- Floor of a driverless warehouse vehicle's body; it places the upright frame plates and keeps tyre dirt out of the equipment bay.
- Datum: middle of the vehicle, x forward, y left.
- Bulkheads, 6 mm thick, stand at both ends with outer faces at x = ±336. Each has tenons 40 wide and 5 deep at y = ±200.
- Two battery runners, 4 mm thick, stand at x = -41.7 and 217.7, with tenons 40 wide at y = -235 and 215.
- Side skins: inner faces at y = ±343.
- Wheels stand, and their rockers come in from below, between x = -336 and -64, outward of y = ±240. Their pivot hubs, 36 across at x = -280, reach in to y = ±176 and need 4 mm of room each side.
- Body bending pulls it lengthwise with about 1.3 kN.
- 200 a year.

The plate has to locate other pieces more than it has to be strong. I laser-cut it from 6 mm S235, the thickness of the bulkheads welded to it. All the locating edges then come from one cut, and no welding jig has to set them.

It measures 672 × 686 mm. Four notches in the ends take the bulkheads' tenons and four slots take the runners'. Each is 0.25 mm wider than its tenon, so the parts drop in and stay put for welding.

The rear corners are cut away to y = ±240 for the wheels. A 44 mm notch on each side reaches in to y = ±174 for the pivot hub. That leaves 348 mm at the narrowest place, where 1.3 kN gives 1,300/(348 × 6) = 0.6 MPa. Left bare, the hub notches open the bay from below: 44 × 66 mm on each side, inward of y = ±240, where tyre dirt gets in. So each notch has two M4 threaded holes beside it, at x = -311 and -249, y = ±207, cut at 3.3 mm and tapped. They hold a 2 mm sheet cover, 80 × 84 mm, centred on the notch and screwed on from below once the rocker is in. The body needs two of these covers and four M4 × 8 button-head screws, whose heads reach 4.2 mm below the plate. There are no other openings in the floor. The wheel housing's wall keeps its opening round the hub; the rocker plate, 6 mm outside it, shields that.

CAD program (build123d, mm):

```python
"""Floor plate."""

from build123d import *

BODY_X, BODY_Y = 400, 345  # half length and half width of the orange body
SKIN = 2
INNER_Y = BODY_Y - SKIN
AXLE_X = -197
ARCH_R = 133
PLATE = 6
BULKHEAD_X = 330  # inner face
FLOOR_X = BULKHEAD_X + PLATE
WELL_Y, WALL_X, WALL_T = 240, AXLE_X + ARCH_R, 4
SHIM = 3
TENON_L = 40
TENON_PLAY = 0.25
BULKHEAD_TENON_Y = 200
ROCKER_X = -280
ROCKER_Y = 246
ROCKER_T = 12
GEARBOX_V = ROCKER_Y + ROCKER_T
HUB_L = 82
LUG_PLATE = 8
LUG_GAP = 2
LUG_YS = (GEARBOX_V - HUB_L - LUG_GAP - LUG_PLATE, GEARBOX_V + LUG_GAP)  # inner faces
HUB_NOTCH = 44
COVER_SCREW_Y, COVER_SCREW_PITCH = (WELL_Y + LUG_YS[0] + LUG_PLATE) / 2, 62  # a sheet cover closes each hub notch from below
COVER_SCREW_CORE = 3.3  # tapped M4
BATTERY_X = 88
SLIDE_L = 550
SLIDE_T = 12.7
SLIDE_Y = -285
TRAY_W = 224
SLIDE_X = TRAY_W / 2 + SLIDE_T  # shimmed until each slide has 12.7 to 13.5 beside the tray
RUNNER_X = SLIDE_X + SHIM
RUNNER_TENON_PITCH = 450


def shifted(points, by):
    return [(x + by[0], y + by[1]) for x, y in points]


def pair(centre, apart, along="x"):
    return shifted([(s * apart / 2, 0) if along == "x" else (0, s * apart / 2) for s in (-1, 1)], centre)


RUNNER_TENON_YS = [SLIDE_Y + (SLIDE_L + s * RUNNER_TENON_PITCH) / 2 for s in (-1, 1)]


def window(w, h, r, *points):
    with Locations(*points):
        RectangleRounded(w, h, r, mode=Mode.SUBTRACT)


with BuildPart() as plate:
    with BuildSketch():
        Rectangle(2 * FLOOR_X, 2 * INNER_Y)
        for s in (1, -1):  # the rockers come in from below
            window(2 * (WALL_X + FLOOR_X), 2 * (BODY_X - WELL_Y), 3, (-FLOOR_X, s * BODY_X))
            window(HUB_NOTCH, 2 * (WELL_Y - LUG_YS[0] - LUG_PLATE), 3, (ROCKER_X, s * WELL_Y))
            with Locations(*pair((ROCKER_X, s * COVER_SCREW_Y), COVER_SCREW_PITCH)):
                Circle(COVER_SCREW_CORE / 2, mode=Mode.SUBTRACT)
        with GridLocations(2 * FLOOR_X, 2 * BULKHEAD_TENON_Y, 2, 2):
            Rectangle(2 * PLATE, TENON_L + TENON_PLAY, mode=Mode.SUBTRACT)
        with Locations(*[p for y in RUNNER_TENON_YS for p in pair((BATTERY_X, y), 2 * RUNNER_X + WALL_T)]):
            Rectangle(WALL_T + TENON_PLAY, TENON_L + TENON_PLAY, mode=Mode.SUBTRACT)
    extrude(amount=PLATE)

result = plate.part
```
